To release a banner, a drone draws a 3 mm steel pin out of a fork. This part joins the pin to the link that pulls it. The link turns on an M2 screw that enters from below, square to the pin's axis, and lies against a face 3 mm below that axis. The pin's inner end lies 5.5 mm from the screw's centre. With the pin shut, the fork's body stands 12 mm from the screw on the pin's side, and its foot hangs over the part, 4 mm above the pin's axis. The part slides 12 mm away from the fork. The servo can pull with about 38 N. It works outdoors, and one an aircraft makes 25 a year.

The fork's foot leaves 4 mm above the pin, so I make the block 6 mm thick with the pin in the middle: 1 mm runs free above it, and the link's face falls 3 mm below. It is milled from 6061-T6 and anodised, since it needs a small thread and a true bore.

The pin sits in a reamed 3.03 mm hole with retaining compound. A press fit would strain walls that are only 1.5 mm thick. The pin enters 5 mm, so 38 N over π × 3 × 5 = 47 mm² shears the bond at 0.8 MPa. The hole is 1 mm deeper, for surplus compound.

The nose ends 10.5 mm from the screw, 1.5 mm short of the fork. The block is 7 mm wide and 14 mm long, with an M2 thread right through.

The model, in CadQuery:

```python
"""Pin carrier. The link's screw stands at the origin; the pin is bonded in from -x with retaining compound."""

import cadquery as cq

PIN_D = 3
PIN_SEAT = 5
CARRIER_NOSE = 10.5
CARRIER_T = 6
PIN_SEAT_D = PIN_D + 0.03

body = (
    cq.Workplane("XY", origin=(-CARRIER_NOSE, 0, 0))
    .box(CARRIER_NOSE + 3.5, 7, CARRIER_T, centered=(False, True, True))
    .edges("|Z")
    .fillet(1.5)
    .faces(">Z")
    .workplane(origin=(0, 0, 0))
    .hole(2)
)
pin_seat = (
    cq.Workplane("YZ", origin=(-CARRIER_NOSE, 0, 0))
    .circle(PIN_SEAT_D / 2)
    .extrude(PIN_SEAT + 1)
)

result = body.cut(pin_seat)
```
